In a servo's third gear stage a 12-tooth hardened pinion, module 0.4, 20°, profile shift +0.4, drives this wheel at 3:1 over 9.6 mm between centres. The wheel passes 0.40 N·m at stall, 55 N at its teeth, to a 14-tooth pinion on its own axis, whose teeth (module 0.4, shift +0.4, thinned 0.02 mm) are turned down to 5.9 mm over a length of 2.4 mm to receive it. With that stub starting at z 0, the driving teeth reach from z -0.5 to 2.4, and a 6.4 mm shaft stands 10.8 mm from the axis on the far side. It runs in grease, and 20,000 are needed a year.

The material is settled by the teeth. In aluminium 7075 the 55 N would press them to about 880 MPa, above the 840 MPa where line contact starts to yield. Steel sees about 1,220 MPa and, hardened to 45 HRC, carries it. So the wheel is 42CrMo4, turned, broached, hobbed and hardened.

It has 36 teeth with a shift of -0.4, to suit the pinion at 9.6 mm. The tip diameter is 14.88 mm, which clears the neighbouring shaft by 0.16 mm. The face is 2.3 mm, inside the length of the driving teeth and 0.1 mm short of the stub, so that the pinion's end takes the thrust.

The hole is the stub's tooth form. Its round lands are 5.87 mm, 0.03 mm tight, and centre the wheel; the flanks are 0.01 mm tight and take the torque. Between the stub's teeth the hole reaches in only to 5.2 mm, clear of the fillets at their roots.

The model, in CadQuery:

```python
"""Wheel 3."""

import cadquery as cq
from math import acos, cos, degrees, pi, radians, sin, tan


class Gear:
    def __init__(self, teeth, module, shift, backlash):
        self.teeth, self.module, self.shift, self.backlash = teeth, module, shift, backlash


class Pinion:
    def __init__(self, gear, face, stub_d, stub_h, pilot_d):
        self.gear, self.face = gear, face
        self.stub_d, self.stub_h, self.pilot_d = stub_d, stub_h, pilot_d


PRESSURE_ANGLE, SHIFT = 20, 0.4
BACKLASH = 0.03
FINE_BACKLASH = 0.02
WHEEL_3 = Gear(36, 0.4, -SHIFT, BACKLASH)
PINION_3 = Gear(14, 0.4, SHIFT, FINE_BACKLASH)
FACE_3 = 2.3
OUTPUT_FACE = 3.5
PROUD = 0.1  # a pinion's end stands out of its wheel as a thrust face
GEAR_GAP = 0.5
STEM_3 = Pinion(PINION_3, OUTPUT_FACE + GEAR_GAP, 5.9, FACE_3 + PROUD, 5.2)  # the hardened wheel's pilot clears the fillets at the stub's roots
PRESS, FLANK_PRESS = 0.03, 0.01


def polar(r, angle):
    return r * cos(radians(angle)), r * sin(radians(angle))


def tip_d(gear):
    return gear.module * (gear.teeth + 2 + 2 * gear.shift)


def root_d(gear):
    return gear.module * (gear.teeth - 2.5 + 2 * gear.shift)


def base_d(gear):
    return gear.module * gear.teeth * cos(radians(PRESSURE_ANGLE))


def half_tooth(gear, r, backlash):
    """Half the angle that an involute tooth fills at the radius r."""
    involute = lambda a: tan(a) - a
    pressure = radians(PRESSURE_ANGLE)
    thickness = gear.module * (pi / 2 + 2 * gear.shift * tan(pressure)) - backlash
    return degrees(thickness / (gear.module * gear.teeth) + involute(pressure) - involute(acos(min(base_d(gear) / 2 / r, 1))))


def toothed(gear, outside=None, inside=None):
    """Outline of a spur gear, with a tooth on +x; or of the part of its teeth between two diameters."""
    tip, root, pitch = (outside or tip_d(gear)) / 2, (inside or root_d(gear)) / 2, 360 / gear.teeth
    flank = [(r, half_tooth(gear, r, gear.backlash)) for r in (root, (root + tip) / 2, tip)]
    outline = cq.Workplane("XY").moveTo(*polar(root, -flank[0][1]))
    for k in range(gear.teeth):
        rising, falling = ([polar(r, k * pitch + side * half) for r, half in flank] for side in (-1, 1))
        outline = (
            outline.threePointArc(rising[1], rising[2])
            .threePointArc(polar(tip, k * pitch), falling[2])
            .threePointArc(falling[1], falling[0])
            .threePointArc(polar(root, (k + 0.5) * pitch), polar(root, (k + 1) * pitch - flank[0][1]))
        )
    return outline.close()


def serration(stem):
    """The broached hole that takes a pinion's stub. Its lands are round like the stub's, and centre the wheel."""
    gear = stem.gear
    tight = Gear(gear.teeth, gear.module, gear.shift, gear.backlash + FLANK_PRESS)
    return toothed(tight, stem.stub_d - PRESS, stem.pilot_d)


gear = WHEEL_3
face = FACE_3
stem = STEM_3

wheel = toothed(gear).extrude(face).cut(serration(stem).extrude(face))

result = wheel
```
